The saw's two polycarbonate covers slide sideways past each other, and each needs a handle on its sloping front: 240 a year, all alike. The operator pulls and pushes with up to 30 N, often with wet hands.

Measure from the outer face of the inner cover, which is 5 mm thick, and from that cover's outer end. The other cover runs parallel in front of it, with its back 13.7 mm and its front 18.7 mm above this face. When the inner cover is shut, its outer end meets the cabinet's side, which stands 24 mm above this face. When either cover is opened, the front cover's edge travels toward the inner cover's handle. That handle must let the edge in and stop it 9.5 mm short of the inner cover's outer end. Nothing else limits the covers' opening.

Fingers need at least 20 mm under the grip. Splashes of water and silicon slurry are normal.

The front cover has to slide into the inner cover's handle, so the handle is a C that is open toward the machine's middle. It is bent from 2 mm 304 sheet, 80 mm long, and passivated.

The 18 mm foot and its screws stay within the 13.7 mm gap behind the front cover. The grip is 41 mm high outside; its underside, at 39 mm, passes 20.3 mm over that cover's front. The upright between them is the stop. Its inner face lies 9.5 mm from the cover's end when its outer face is set at 7.5.

The grip reaches 40 mm, 22 past the foot, so fingers find 39 mm of height there until the front cover slides in. Its free corners are rounded to 3 mm. Two clinch nuts in the foot, 56 mm apart, take M4 screws from inside the cover.

With 30 N at the grip, the foot sees 30 × 39 / (69.2 × 2² / 6) = 25 MPa across the nut holes.

A handle only 26 mm high gives the inner cover no hold for opening. When the cover is shut, the upright stands 7.5 mm from the cabinet's side and only 2 mm above it, so wet fingers can merely pinch the grip; when it is fully open, the front cover leaves them 5 mm under the grip instead of 20. The height is therefore 41 mm. The grip's underside, at 39 mm, leaves fingers 39 − 18.7 = 20.3 mm over the front cover, and the upright stands 41 − 24 = 17 mm above the cabinet's side. A hand opens the cover by pushing on the upright's outer face, and shuts it by pushing on the inner face, above the front cover.

The model, in build123d:

```python
"""Cover handle. z = 0 is the cover's outer face. x = 0 is the upright's outer face, 7.5 mm from the cover's outer end, and x runs toward the machine's middle."""

import math
from build123d import *

RIGHT = (1, 0, 0)
REAR = (0, 1, 0)
DOWN = (0, 0, -1)
UP = (0, 0, 1)
BOTH = (-1, 1)
CUT = Mode.SUBTRACT
CLINCH_HOLE = 5.4
SHEET, THICK_SHEET = 1.5, 2
TUBE_WALL = 3
FILM_FRAME_T = 1.2
CLAMP_H = FILM_FRAME_T + 1
CLAMP_PIVOT = 4
WAVE_H = 0.8
COVER_T = 5
OUTER_COVER, INNER_COVER = (22, 1070, 126, 1270), (42, 1068, 142, 1260)  # face y, knee z, ridge y, top z
HANDLE_X, HANDLE_Z, HANDLE_L, HANDLE_W, HANDLE_H = 372, 1168, 80, 40, 41  # so high that fingers have 20 between the grip and the front cover
HANDLE_FOOT = 18


def place(origin, z=UP, x=None):
    """A place with its z along a way; y points up where z lies level."""
    return Location(Plane(origin, x_dir=x or (RIGHT if z in (UP, DOWN) else Vector(UP).cross(Vector(z))), z_dir=z))


def point(at, *local):
    return tuple((at * Pos(*local)).position)


def heading(at, way):
    return tuple(round(v, 9) + 0 for v in (at * Pos(*way)).position - at.position)


def span(size, middle=0):
    return middle - size / 2, middle + size / 2


HANDLES = [place((s * HANDLE_X, y + (ridge - y) * (HANDLE_Z - knee) / (top - knee), HANDLE_Z), (0, knee - top, ridge - y), (-s, 0, 0))
           for s, (y, knee, ridge, top) in zip(BOTH, (INNER_COVER, OUTER_COVER))]


class Counter(dict):
    """Counts each name from 0."""

    def __missing__(self, name):
        return 0


class Bolts:
    """Like screws at one joint. The spots lie on the face of the tapped piece, way points into it, grip is what the heads clamp."""
    KINDS = {"Cap": "ISO4762", "Button": "ISO7380", "Shoulder": f"low-head shoulder screw {CLAMP_PIVOT} x {CLAMP_H + WAVE_H:g},"}
    every, count = [], Counter()

    def __init__(self, head, d, length, grip, way, spots, on=(Location(),)):
        self.head, self.d, self.length, self.grip, self.way = head, d, length, grip, heading(on[0], way)
        self.piece, self.standard = f"{head} screw M{d}x{length}", f"{self.KINDS[head]} M{d}x{length}"
        self.out = tuple(0 - v for v in self.way)
        self.faces = [place(point(at, *spot), self.out) for at in on for spot in spots]
        self.copies = [f"{self.piece}-{self.count[self.piece] + k + 1}" for k in range(len(self.faces))]
        self.count[self.piece] += len(self.faces)
        self.nut, self.nuts = None, {}
        self.every.append(self)

    def into(self, nut, wall, *holders):
        """A wall thinner than the screw's diameter carries nuts. The holders share them in turn."""
        self.nut, self.wall = nut, wall
        self.nuts = {f"{nut}-{self.count[nut] + k + 1}": holders[k * len(holders) // len(self.faces)] for k in range(len(self.faces))}
        self.count[nut] += len(self.faces)
        return self

    def in_tube(self, *tubes):
        return self.into(f"Rivet nut M{self.d}", TUBE_WALL, *tubes)

    def in_sheet(self, *sheets, t=THICK_SHEET):
        return self.into("Clinch nut", t, *sheets)

    def in_stainless(self, *sheets, t=THICK_SHEET):
        return self.into("Stainless clinch nut", t, *sheets)


HANDLE_BOLTS = [Bolts("Button", 4, 10, COVER_T, UP, [(HANDLE_FOOT - 7, s * 28, 0) for s in BOTH], [at]).in_stainless(f"Cover handle-{k}") for k, at in enumerate(HANDLES, 1)]
WAY = {"x": Vector(RIGHT), "y": Vector(REAR), "z": Vector(UP)}


def across(axis, at):
    return {"x": Plane.YZ.offset(at), "y": Plane.XZ.offset(-at), "z": Plane.XY.offset(at)}[axis]


def strip(line, t, r):
    """The section of a bent sheet: the metal lies left of the line, r is the inside radius."""
    line = [Vector(*p) for p in line]
    ways = [(b - a).normalized() for a, b in zip(line, line[1:])]
    lefts = [Vector(-w.Y, w.X) for w in ways]
    edges = [Edge.make_line(line[k], line[k] + lefts[k] * t) for k in (0, -1)]
    for off in (0, t):
        here = line[0] + lefts[0] * off
        for k, (a, b) in enumerate(zip(ways, ways[1:])):
            turn = math.atan2(a.cross(b).Z, a.dot(b))
            back = (r + t * (turn > 0)) * math.tan(abs(turn) / 2)
            start, end = line[k + 1] - a * back + lefts[k] * off, line[k + 1] + b * back + lefts[k + 1] * off
            edges += [Edge.make_line(here, start)] if (start - here).length > 1e-6 else []
            edges.append(Edge.make_tangent_arc(start, a, end))
            here = end
        edges.append(Edge.make_line(here, line[-1] + lefts[-1] * off))
    return Face(Wire.combine(edges)[0])


def bent(axis, ends, line, t=SHEET, r=None):
    """A sheet whose bends all run along one axis."""
    extrude(across(axis, min(ends)) * strip(line, t, r or t), max(ends) - min(ends), dir=WAY[axis])


def drilled(piece, bolts, places, d, ends, countersink=0):
    """Holes at those screws of a joint that meet the piece; ends run from the joint's face toward the heads."""
    box = piece.part.bounding_box(optimal=False)
    near = lambda p: all(lo - 8 <= v <= hi + 8 for lo, v, hi in zip(box.min, p, box.max))
    spots = {tuple(round(v, 2) + 0 for v in spot.position): spot for at in places or [Location()] for face in bolts.faces if near((spot := at.inverse() * face).position)}
    if spots:
        with Locations(*[spot * Pos(0, 0, sum(ends) / 2) for spot in spots.values()]):
            Cylinder(d / 2, ends[1] - ends[0], mode=CUT)
        if countersink:
            with Locations(*spots.values()):
                Cone(d / 2, countersink / 2, (countersink - d) / 2, align=(Align.CENTER, Align.CENTER, Align.MAX), mode=CUT)


def clinch_holes(piece, joints, *places):
    for bolts in joints:
        drilled(piece, bolts, places, CLINCH_HOLE, (-bolts.wall, 0))


with BuildPart() as handle:
    bent("y", span(HANDLE_L), [(HANDLE_W, HANDLE_H), (0, HANDLE_H), (0, 0), (HANDLE_FOOT, 0)], THICK_SHEET)
    fillet(handle.edges().filter_by(Axis.Z).group_by(Axis.X)[-1], 3)
    clinch_holes(handle, [HANDLE_BOLTS[0]], HANDLES[0])

result = handle.part
```
